- Finger-side lever of pliers that grip, strip, cut and crimp copper wire.
- Datum: pivot axis. The jaws point to −x and close on y = 0, this jaw at −y; its handle sweeps to +y. The partner slides on z = 0, below, from x = −59 to behind the pivot.
- Pivot pin: a 9.45 mm shoulder seats on z = 0; its 7.5 mm soft tail must be fixed here, flush at z = 5.5. Load 3,460 N.
- Partner's half-holes, centred on y = 0: 0.83/1.00/1.21/1.48/1.82/2.24/2.78 mm at x = −53.2/−50.2/−47/−43.5/−39.5/−35/−30.
- Crimp line: 17° above +x. At 18.5 mm the partner's tooth passes it by 1.4 mm; barrels up to 5.5 mm must close to 1.5 mm. At 25.4 mm the partner has a hollow for insulated terminals, radius 4.5 mm and 1.2 mm deep; at 29.5 mm its ground land, 0.015 mm short of the line, is the closing stop.
- Opening must end at 30°, against the partner's shoulder: square to its crimp line, 14.2 mm from the pivot, foot radius 1 mm.
- Hand: 400 N at 110 mm.
- Grip: TPE, moulded round this handle's tang, which must lock it on. Two 2.5 mm pins of the mould, along z and x, hold the tang's end.
- 50,000 a year, from a forge that hardens once, throughout.

The hard points are a fixed pin, a crimp nest and a positive end to the opening, all on one lever. I drop forge it in 42CrMo4, which pays at 50,000 a year, and harden it to 50 HRC for both edge and jaw.

- **Pin:** a 7.5 mm bore with a 90° countersink, 11 mm wide, on the outer face. The soft tail spreads into it and finishes flush. The straight bore is 3.75 mm long, so it bears 3,460 / (7.5 × 3.75) = 123 MPa.
- **Nest:** radius 2.9 mm, centred on the crimp line. It is 5.8 mm wide for a 5.5 mm barrel, and the tooth stops 2.9 − 1.4 = 1.5 mm from its floor.
- **Opening stop:** a heel on the boss carries a flat that meets the partner's shoulder at 30°. A 1.2 mm chamfer clears the 1 mm radius at the shoulder's foot.
- **Blade:** a 60° edge passes y = 0 by 1 mm, and round notch roots complete the partner's holes.

The model, in CadQuery:

```python
"""Short half."""

import math
import cadquery as cq


def spun(u, v, angle):
    """The point u, v turned about the origin by so many degrees."""
    way = math.radians(angle)
    return u * math.cos(way) - v * math.sin(way), u * math.sin(way) + v * math.cos(way)


HALF = 5.5  # half the thickness, as ground
FORGED = 6.5  # the same as forged
DRAFT = 5
EDGE_R = 2
BOSS_R = 12.7
BOSS = (0, 0, BOSS_R)
SHANK_ANGLE = 17
SHOULDER, SHOULDER_R = 14.2, 1  # u at which the lap ends, and the radius at its foot
OPENING = 30  # until a flat on the heel of this boss meets the other half's shoulder
HEEL_REACH, HEEL_R, HEEL_STOCK, HEEL_CHAMFER = 4.5, 3, 1, 1.2
HEEL = (*spun(SHOULDER + HEEL_STOCK - HEEL_R, -HEEL_REACH, -OPENING), HEEL_R)
TIP = -99.5
NOSE_BACK = -59
RUN_OUT = 3  # radius from the nose down to the lap
JAW_STOCK, STOCK_R = 2.2, 1.5  # forged on the gripping side
JAW_ROOT = -28  # where the jaw's edges begin to round off
THROAT = (-15.5, JAW_STOCK + 3, -3)  # hollow between boss and jaw
NOSE_ROWS = [
    (-101.5, 2.3, 2, 1), (-91, 4, 3.4, 2), (-80.5, 5.4, 4.4, 2.9), (-70, 6.9, 5.1, 3.5), (-59.5, 8.4, 5.6, 3.4), (-49, 9.4, 6.1, 2.9), (-38.5, 10.1, 6.4, 2.5)]
NOSE_SET = 0.15  # degrees by which each gripping face falls away behind the tip, so that the tips meet first
TOOTH_PITCH, TOOTH_DEPTH, TEETH = 1.2, 0.35, 24
OVAL_X, OVAL_LENGTH, OVAL_DEPTH, OVAL_TEETH = -65, 8, 1.6, 7
BEVEL_FRONT, BLADE_BACK = NOSE_BACK + 0.5, -BOSS_R - 0.5
RELIEF_X, RELIEF_R, RELIEF_DEPTH = -56.3, 1.5, 0.9  # between nose and blade: the wheels run out here, and it eases the root of the smallest notch
OVERLAP = 1  # each edge passes the centre line by so much
BEVEL = 60  # of blade and notches, on both halves; steeper than 45 to keep the jaw's section
BEVEL_R = 1  # at the bevel's ends
EDGE_BACK = BLADE_BACK - BEVEL_R - 0.2
NOTCHES = [(-53.2, 0.64), (-50.2, 0.81), (-47, 1.02), (-43.5, 1.29), (-39.5, 1.63), (-35, 2.05), (-30, 2.59)]  # x, solid conductor of 22 to 10 AWG
WIRE_PLAY = 0.19  # of the conductor in its closed hole
NOTCH_FLARE = 15  # of each flank, to lead the wire in
ROOT_STOCK, WHEEL_R, RIM = 0.45, 8, 54  # a thin wheel hollows each notch's root to size and leaves a rim of this angle
WHEEL_Y, WHEEL_Z = WHEEL_R * math.sin(math.radians(RIM)) - OVERLAP, WHEEL_R * math.cos(math.radians(RIM))
CRIMP_FRONT, CRIMP_END = 12.2, 35
CRIMP_WALL = 3.6
WEB_HALF = 3  # half the crimper's thickness
CRIMP_R, ROOT_R, LIP = 1.6, 0.5, 0.4  # radii: at the boss, at the foot of the walls, between the nests
BARE_U = 18.5
NEST_R = 2.9
RIDGE_U, STOP_U, CRIMP_BACK = 21.9, 28.9, 30.4
SLEEVE_R, SLEEVE_HEIGHT = 4.5, 2.4  # its two hollows close to an oval
STOP_GAP, STOP_STOCK = 0.03, 0.15  # the ground lands meet just after the tips and take the rest of the squeeze
SLEEVE_STATION = [((RIDGE_U + STOP_U) / 2, SLEEVE_HEIGHT / 2 - SLEEVE_R, -SLEEVE_R), (STOP_U, LIP - STOP_STOCK, LIP), (CRIMP_BACK - LIP, LIP - STOP_STOCK, LIP),
                  (CRIMP_BACK + 1.1, CRIMP_WALL - 1, -1), (CRIMP_END, CRIMP_WALL, 0)]
TAIL = 7.5
SINK_D = 11
GRIP_HALF_WIDTH = 8.5
TANG_ROOT, TANG_NECK, TANG_END = (5.8, 5.8, 2.5), (5.2, 4, 2.8), (4, 3.2, 2.5)  # half width, half thickness, edge radius
TANG_DOME, END_WALL = 4, 3.5
TANG_KNOB = 0.7  # the tang swells at its end and locks the grip on
PIN_D = 2.5  # two pins of the mould hold the tang's end, from +z and from +x, and leave their holes in the grip
STEP, BLEND = 8, 4  # from section to section; sections over which tang and grip leave the shank's shape


class Half:
    def __init__(self, side, shank, crimper, wall, handle):
        self.side = side  # which way the shank turns from the jaw
        self.shank = shank  # arcs of the forged outline: u, v, radius (negative: hollow)
        self.crimper = crimper  # arcs of the crimping edge, likewise: the station for bare terminals, the one for insulated ones, the stop
        self.wall = wall  # u and v of the wall beside the crimper, from where it leaves the straight
        self.handle = handle  # centre line: start, heading, radius, sweep


SHORT = Half(
    1,
    [BOSS, HEEL, (16.2, -4.3, -3), (28.6, 1.2, 3), (34, 6, -3), (33, 14.4, 3), (26.3, 19.6, 6.4), (17.7, 17.6, -2), (6.5, 43.4, -30)],
    [(CRIMP_FRONT + 1, -1, -1), (2 * BARE_U - RIDGE_U, LIP, LIP), (BARE_U, 0, -NEST_R), (RIDGE_U, LIP, LIP), *SLEEVE_STATION],
    [(26.5, CRIMP_WALL), (CRIMP_END, 10.5)],
    ((25.1, 14.7), 33.6, 228, 32.4),
)


def turned(arcs, half):
    """Arcs or points of the shank's frame, in x and y."""
    return [(*spun(u, v, half.side * SHANK_ANGLE), *r) for u, v, *r in arcs]


def belt(arcs, plane="XY"):
    """The outline round arcs (x, y, radius) that tangents join, counter-clockwise; a negative radius is hollow, 0 a corner."""
    tangents = []
    for (x0, y0, r0), (x1, y1, r1) in zip(arcs, arcs[1:] + arcs[:1]):
        way = math.atan2(y1 - y0, x1 - x0) - math.asin((r1 - r0) / math.hypot(x1 - x0, y1 - y0))
        out_x, out_y = math.sin(way), -math.cos(way)
        tangents.append(((x0 + out_x * r0, y0 + out_y * r0), (x1 + out_x * r1, y1 + out_y * r1)))
    outline = cq.Workplane(plane).moveTo(*tangents[0][0])
    for (_, end), (onward, _) in zip(tangents, tangents[1:] + tangents[:1]):
        outline = outline.lineTo(*end)
        if math.dist(end, onward) > 1e-6:
            outline = outline.tangentArcPoint(onward, relative=False)
    return outline.close()


def section(plane, right, left, half, right_r, left_r):
    """The wire of a rounded section whose flanks lean in from the parting line."""
    lean = math.radians(DRAFT)
    right_x = (half - right_r) * math.tan(lean) + right_r / math.cos(lean) - right
    left_x = left - (half - left_r) * math.tan(lean) - left_r / math.cos(lean)
    return belt([
        (left, 0, 0), (left_x, half - left_r, left_r), (right_x, half - right_r, right_r),
        (-right, 0, 0), (right_x, right_r - half, right_r), (left_x, left_r - half, left_r)], plane).val()


def stations(half, first, short):
    """Planes across the handle at even steps, from first along its centre line to short of its end."""
    start, heading, radius, sweep = half.handle
    x, y = turned([start], half)[0]
    begin = math.radians(heading + half.side * SHANK_ANGLE)
    length = radius * math.radians(sweep)
    count = round(length / STEP)
    planes = []
    for k in range(count + 1):
        way = begin + (first + (length - short - first) * k / count) / radius
        origin = (x + radius * (math.sin(way) - math.sin(begin)), y + radius * (math.cos(begin) - math.cos(way)), 0)
        planes.append(cq.Plane(origin, (-math.sin(way), math.cos(way), 0), (math.cos(way), math.sin(way), 0)))
    return planes


def mix(a, b, share):
    return a + (b - a) * share


def bar(planes, rows, dome):
    """A smooth bar through rows (right, left, half thickness, edge radius), one on each plane, with a domed end."""
    wires = [section(plane, *row, row[-1]) for plane, row in zip(planes, rows)]
    end, last = wires[-1:], planes[-1]
    for angle in map(math.radians, (20, 40, 58, 73, 85)):
        row = [size * math.cos(angle) ** 0.75 for size in rows[-1]]
        plane = cq.Plane(last.origin + last.zDir * (dome * math.sin(angle)), last.xDir, last.zDir)
        end.append(section(plane, *row, row[-1]))
    return cq.Workplane(obj=cq.Solid.makeLoft(wires)).union(cq.Workplane(obj=cq.Solid.makeLoft(end)))


def tang(half):
    planes, rows = stations(half, STEP / 2, END_WALL + TANG_DOME), []
    for k in range(len(planes)):
        neck, along = min(k / BLEND, 1), max(k - BLEND, 0) / (len(planes) - 1 - BLEND)
        width, thick, radius = (mix(mix(a, b, neck * (2 - neck)), c, along) for a, b, c in zip(TANG_ROOT, TANG_NECK, TANG_END))
        rows.append((width, width, thick, radius))
    rows[-1] = [size + TANG_KNOB for size in rows[-1]]
    return bar(planes, rows, TANG_DOME)


def pins(half):
    """The mould's two pins, through the tang's centre line."""
    planes = stations(half, STEP / 2, END_WALL + TANG_DOME)
    return [
        cq.Workplane(name, origin=plane.origin.toTuple()).circle(PIN_D / 2).extrude(GRIP_HALF_WIDTH, both=True)
        for name, plane in (("XY", planes[-4]), ("YZ", planes[-3]))]


def forging(half):
    """Jaw, boss, shank and tang at full thickness."""
    jaw_x, jaw_width = NOSE_ROWS[-1][:2]
    jaw = (jaw_x, (JAW_STOCK - jaw_width) / 2, (JAW_STOCK + jaw_width) / 2)
    body = (
        belt([jaw, *turned(half.shank, half), BOSS, THROAT])
        .extrude(FORGED, taper=DRAFT)
        .faces(">Z").edges().fillet(EDGE_R)
        .mirror("XY", union=True)
        .cut(cq.Workplane().box(100, 100, 100).translate((JAW_ROOT - 50, 0, 0)))
    )
    root = body.faces("<X").val().outerWire()
    nose = [
        section(cq.Plane((x, 0, 0), (0, 1, 0), (1, 0, 0)), w, JAW_STOCK, h, r, min(r, STOCK_R))
        for x, w, h, r in NOSE_ROWS]
    return body.union(cq.Workplane(obj=cq.Solid.makeLoft([*nose, root]))).union(tang(half))


def nose_room():
    """What is taken from the gripping side: the tip's end, serrations, the toothed oval, the relief and the blade's edge."""
    clear, points = JAW_STOCK + 2, [(TIP, 0)]
    for k in range(1, TEETH + 1):
        x = TIP + (k + 0.25) * TOOTH_PITCH
        points += [(x - TOOTH_DEPTH, 0), (x, -TOOTH_DEPTH), (x + TOOTH_DEPTH, 0)]
    radius = (OVAL_LENGTH**2 / 4 + OVAL_DEPTH**2) / (2 * OVAL_DEPTH)
    span = math.asin(OVAL_LENGTH / 2 / radius)
    points.append((OVAL_X - OVAL_LENGTH / 2, 0))
    for k in range(1, 2 * OVAL_TEETH):
        angle, reach = span * (k / OVAL_TEETH - 1), radius + k % 2 * TOOTH_DEPTH
        points.append((OVAL_X + reach * math.sin(angle), radius - OVAL_DEPTH - reach * math.cos(angle)))
    points += [(OVAL_X + OVAL_LENGTH / 2, 0), (RELIEF_X, 0)]
    gripping = [(x, y - (x - TIP) * math.tan(math.radians(NOSE_SET))) for x, y in points]
    relief = cq.Workplane().moveTo(RELIEF_X, RELIEF_R - RELIEF_DEPTH).circle(RELIEF_R).extrude(FORGED, both=True)
    return (
        cq.Workplane()
        .polyline([(TIP - 3, clear), (TIP - 3, -clear), (TIP, -clear), *gripping,
                   (RELIEF_X, OVERLAP), (EDGE_BACK, OVERLAP), (EDGE_BACK, clear)])
        .close()
        .extrude(FORGED, both=True)
        .union(relief)
    )


def notch(x, wire):
    """A stripping notch in the lap face, short of its size: a round root, and flanks that flare to beyond the blade's edge."""
    radius, flare, out = (wire + WIRE_PLAY) / 2, math.radians(NOTCH_FLARE), 2 * OVERLAP
    mouth = radius / math.cos(flare) + (out - ROOT_STOCK) * math.tan(flare)
    return belt([(x - mouth, out, 0), (x, ROOT_STOCK, radius), (x + mouth, out, 0)])


def crimp_room(half, arcs):
    """What is taken from the shank's inner side, up to an edge of arcs."""
    corners = [(CRIMP_END, -2 * CRIMP_WALL, 0), (CRIMP_FRONT, -2 * CRIMP_WALL, 0)]
    return belt([(x, y, -r) for x, y, r in turned(arcs + corners, half)][::-1])


def lap_outline(half):
    """The lap runs from the back of the nose to the shoulder."""
    wide = 2 * BOSS_R
    return belt([(NOSE_BACK, wide, 0), (NOSE_BACK, -wide, 0), *turned([(SHOULDER, -wide, 0), (SHOULDER, wide, 0)], half)])


def machined(half):
    """The forging with its faces, lap, blade, teeth and crimper cut."""
    up_bevel = cq.Vector(0, -math.cos(math.radians(BEVEL)), math.sin(math.radians(BEVEL)))
    lap = (
        lap_outline(half).extrude(-FORGED)
        .faces(">Z").edges(">X").fillet(SHOULDER_R)
        .faces(">Z").edges("<X").fillet(RUN_OUT)
    )

    # the crimper is thinner than the shank
    wall = [(CRIMP_FRONT + CRIMP_R, CRIMP_WALL - CRIMP_R, -CRIMP_R), *((u, v, 0) for u, v in half.wall)]
    relief = (
        crimp_room(half, wall).extrude(FORGED)
        .faces("<Z").edges().fillet(ROOT_R)
        .translate((0, 0, WEB_HALF))
    )

    # bevel
    length, height = BLADE_BACK - BEVEL_FRONT, 2 * FORGED
    bevel = belt(
        [(BEVEL_R, BEVEL_R, BEVEL_R), (length - BEVEL_R, BEVEL_R, BEVEL_R),
         (length - BEVEL_R, height - BEVEL_R, BEVEL_R), (BEVEL_R, height - BEVEL_R, BEVEL_R)],
        cq.Plane((BEVEL_FRONT, OVERLAP, 0), (1, 0, 0), up_bevel),
    ).extrude(2 * FORGED, both=True)

    part = (
        forging(half)
        .intersect(cq.Workplane().box(500, 500, 2 * HALF))
        .cut(lap)
        .cut(bevel)
        .cut(nose_room())
    )

    for x, wire in NOTCHES:
        # they run up the bevel
        face = cq.Face.makeFromWires(notch(x, wire).val())
        part = part.cut(cq.Workplane(obj=cq.Solid.extrudeLinear(face, up_bevel * (2 * FORGED))))
        # their ground roots, which close to round holes
        size = wire + WIRE_PLAY
        root = (
            cq.Workplane()
            .pushPoints([(x, OVERLAP)])
            .slot2D(2 * OVERLAP + size, size, 90)
            .revolve(60, (0, WHEEL_Y, WHEEL_Z), (-1, WHEEL_Y, WHEEL_Z))
        )
        part = part.cut(root)

    # land of the stop
    land = (
        cq.Workplane()
        .box(2 * (CRIMP_END - STOP_U), 1, 2 * FORGED)
        .translate((STOP_U, STOP_GAP / 2 - 0.5, 0))
        .rotate((0, 0, 0), (0, 0, 1), half.side * SHANK_ANGLE)
    )
    part = (
        part.cut(crimp_room(half, half.crimper).extrude(FORGED, both=True))
        .cut(relief)
        .cut(relief.mirror("XY"))
        .cut(land)
    )
    for pin in pins(half):
        part = part.cut(pin)
    return part


def make_short_half():
    # stop flat, chamfered to clear the shoulder's foot
    flat = (
        cq.Workplane("XZ", origin=(0, HEEL_R, 0))
        .polyline([(SHOULDER, FORGED), (SHOULDER, HEEL_CHAMFER), (SHOULDER - 2 * HEEL_CHAMFER, -HEEL_CHAMFER),
                   (SHOULDER + HEEL_R, -HEEL_CHAMFER), (SHOULDER + HEEL_R, FORGED)])
        .close()
        .extrude(2 * BOSS_R)
        .rotate((0, 0, 0), (0, 0, 1), SHANK_ANGLE - OPENING)
    )
    return (
        machined(SHORT)
        .cut(flat)
        .copyWorkplane(cq.Workplane("XY", origin=(0, 0, HALF)))
        .pushPoints([(0, 0)])
        .cskHole(TAIL, SINK_D, 90)
    )


result = make_short_half()
```
